A mast with a laser scanner stands on a cabinet roof of 3 mm sheet. The roof alone is too soft, so the mast needs a backing under it.

Datum: the mast's axis and the roof's underside; X forward.

- The mast's foot is 200 mm square and 12 mm thick. Four M10x25 screws come down through foot and roof at (±75, ±75).
- Cables pass through a 60 mm hole in the middle.
- The cabinet's side walls stand at Y ±317. The flat roof reaches from X -264 to 155.
- An M3 screw is threaded into the roof at (-102, 212) and needs room below.
- Cables begin 25 mm below the roof.

The mast weighs about 25 kg, with its centre about 0.7 m up. Emergency stops reach 3 m/s², or about 50 N m. Any sway spoils the scanner's bearing. The cabinet is dry inside. 20 a year.

Stiffness matters here, because 50 N m puts only about 170 N on each screw. I use a flat plate, laser-cut from 10 mm S235 and welded under the roof.

It is 200 mm long, like the mast's foot, and 634 mm wide, so it reaches both side walls. That stiffens the roof all the way between foot and walls.

The 10 mm also suits the screws. After 12 mm of foot and 3 mm of roof, an M10x25 has 10 mm left, and all of it finds thread. Tapped holes save loose nuts that nobody could hold inside the closed cabinet.

The middle has the 60 mm cable hole. A notch 30 mm wide and 10 mm deep in the rear edge clears the M3 screw. The plate is painted with the cabinet.

The part in CadQuery (millimetres):

```python
"""Mast doubler."""

import cadquery as cq

SKIN = 3
CABINET_Y = 320
CABINET_IN = CABINET_Y - SKIN
RADIO_AT = (2848, 212)
RADIO_HOLES = 55
MAST_X = 3005
MAST_FOOT = 200
MAST_BOLTS = 75
MAST_WAY = 60
DOUBLER_T = 10


def window(u, v, r=5):
    """A cutter with round corners between two pairs of limits, as deep as the doubler."""
    return (
        cq.Workplane("XY")
        .center(sum(u) / 2, sum(v) / 2)
        .rect(u[1] - u[0], v[1] - v[0])
        .extrude(-DOUBLER_T)
        .edges("|Z")
        .fillet(r)
    )


def about(middle, size):
    """The two ends of a size that is centred on middle."""
    return middle - size / 2, middle + size / 2


def make_mast_doubler():
    plate = (
        cq.Workplane("XY")
        .rect(MAST_FOOT, 2 * CABINET_IN)
        .circle(MAST_WAY / 2)
        .rarray(2 * MAST_BOLTS, 2 * MAST_BOLTS, 2, 2)
        .circle(10 / 2)
        .extrude(-DOUBLER_T)
    )
    return plate.cut(
        window((-MAST_FOOT, RADIO_AT[0] + RADIO_HOLES + 12 - MAST_X), about(RADIO_AT[1], 30), 8)  # room for the radio's screw
    )


result = make_mast_doubler()
```
